Water at up to 3 bar runs close to the circuit boards in our pipetting robot. Please design the cover that keeps a leak off them; we build 200 machines a year.

Boards and pumps stand on one tray. Take X from the machine's middle, Y rearward from the pumps' rear faces, Z up from the tray's floor.

- The boards fill X -190 to 295 and Y 26 to 122. Their upper faces are at Z 7.6.
- The pumps are in front of Y 0. The water manifold is to the left, with a drain slot at X -213 to -207.
- The tray's rear wall stands at Y 137 and is 108 mm high.
- To the right is a dry tower, from which supply leads come.
- Pump leads enter from the front in two rubber grommets at X -100 and 90, Z 34. They measure 30 mm in the groove and 35 mm over the flange.
- M4 screws come up through the tray at X -184, 48 and 290, Y 9.

It carries no load. Rooms are at 15 to 30 °C.

Liquid can come from the front, the left and above, so the cover has a wall on those two sides and a roof. The right side stays open for the supply leads, and the tray's own wall closes the rear, 3 mm behind the roof's edge.

It is laser-cut and bent from 2 mm 5052-H32, which takes the tight bends. The front wall leaves 4 mm to the boards, the left one 8 mm. The left wall stands at X -200, 7 mm past the drain slot, so a leak falls through the slot first.

The height of 60 mm follows from the grommets: their flanges reach Z 51.5, and the roof's underside is at Z 58. An 18 mm foot turns forward and ends 2 mm from the pumps. It has three holes for clinched M4 nuts, since no spanner reaches in there.

Where the two walls meet, the left one runs forward to Y 20, and the front one with its foot runs left to X -197.5, both below the roof's bends. They stand 0.5 mm apart. If each stopped 3 mm short of the other, they would leave a slot 4 mm wide over the full height, and a jet from the front left could reach the boards, 7 mm behind. The bends need a 5 mm square notch in the roof above this corner; close the notch and the slit with neutral-cure silicone sealant after bending. The corner needs no weld.

The part in CadQuery (millimetres):

```python
"""Board cover. Wall and roof between the boards and all that holds liquid; it is open toward the dry tower.

X is as in the brief; the brief's Y 0 is Y 264 here, and its Z 0 is Z 342.
"""

import cadquery as cq

CLINCH_HOLE = 5.4
SHEET_T = 2
TRAY_Z = 340
TRAY_BOARDS = [(-100, 338), (90, 338)]
BOARD_COVER_X, BOARD_COVER_Y, BOARD_COVER_TOP, BOARD_COVER_BOLTS = (-200, 305), (284, 398), 402, [(x, 273) for x in (-184, 48, 290)]
BOARD_GROMMETS = [(x, 376) for x, _ in TRAY_BOARDS]
LARGE_GROMMET = (30, 24)

(left, right), (front, back), floor = BOARD_COVER_X, BOARD_COVER_Y, TRAY_Z + SHEET_T
top = BOARD_COVER_TOP
bend = 2 * SHEET_T  # outside radius; the inside radius is one thickness

# Bolt flange, front wall and roof
cover = (
    cq.Workplane("YZ", origin=(left + 2.5, 0, 0))
    .moveTo(front - 18, floor)
    .lineTo(front - SHEET_T, floor)
    .tangentArcPoint((front + SHEET_T, floor + bend), relative=False)
    .lineTo(front + SHEET_T, top - bend)
    .tangentArcPoint((front + bend, top - SHEET_T), relative=False)
    .lineTo(back, top - SHEET_T)
    .lineTo(back, top)
    .lineTo(front + bend, top)
    .tangentArcPoint((front, top - bend), relative=False)
    .lineTo(front, floor + bend)
    .tangentArcPoint((front - SHEET_T, floor + SHEET_T), relative=False)
    .lineTo(front - 18, floor + SHEET_T)
    .close()
    .extrude(right - left - 2.5)
)

# Side wall, bent down from the roof; its lip lies in the roof's plane and is one with it
side = (
    cq.Workplane("XZ", origin=(0, front, 0))
    .moveTo(left, floor)
    .lineTo(left, top - bend)
    .tangentArcPoint((left + bend, top), relative=False)
    .lineTo(left + 20, top)
    .lineTo(left + 20, top - SHEET_T)
    .lineTo(left + bend, top - SHEET_T)
    .tangentArcPoint((left + SHEET_T, top - bend), relative=False)
    .lineTo(left + SHEET_T, floor)
    .close()
    .extrude(-(back - front))
)

# The roof and its bends end 5 short of the corner; this notch, and the slit of 0.5 between the walls below it, are sealed after bending
cover_notch = (
    cq.Workplane("XY", origin=(left, front - 1, top - bend))
    .rect(5, back - front + 2, centered=False)
    .extrude(bend + 1)
)
side_notch = (
    cq.Workplane("XY", origin=(left - 1, front - 1, top - bend))
    .rect(22, 6, centered=False)
    .extrude(bend + 1)
)

bolt_holes = (
    cq.Workplane("XY", origin=(0, 0, floor))
    .pushPoints(BOARD_COVER_BOLTS)
    .circle(CLINCH_HOLE / 2)
    .extrude(SHEET_T)
)
grommet_holes = (
    cq.Workplane("XZ", origin=(0, front, 0))
    .pushPoints(BOARD_GROMMETS)
    .circle(LARGE_GROMMET[0] / 2)
    .extrude(-SHEET_T)
)

result = cover.cut(cover_notch).union(side.cut(side_notch)).cut(bolt_holes).cut(grommet_holes)
```
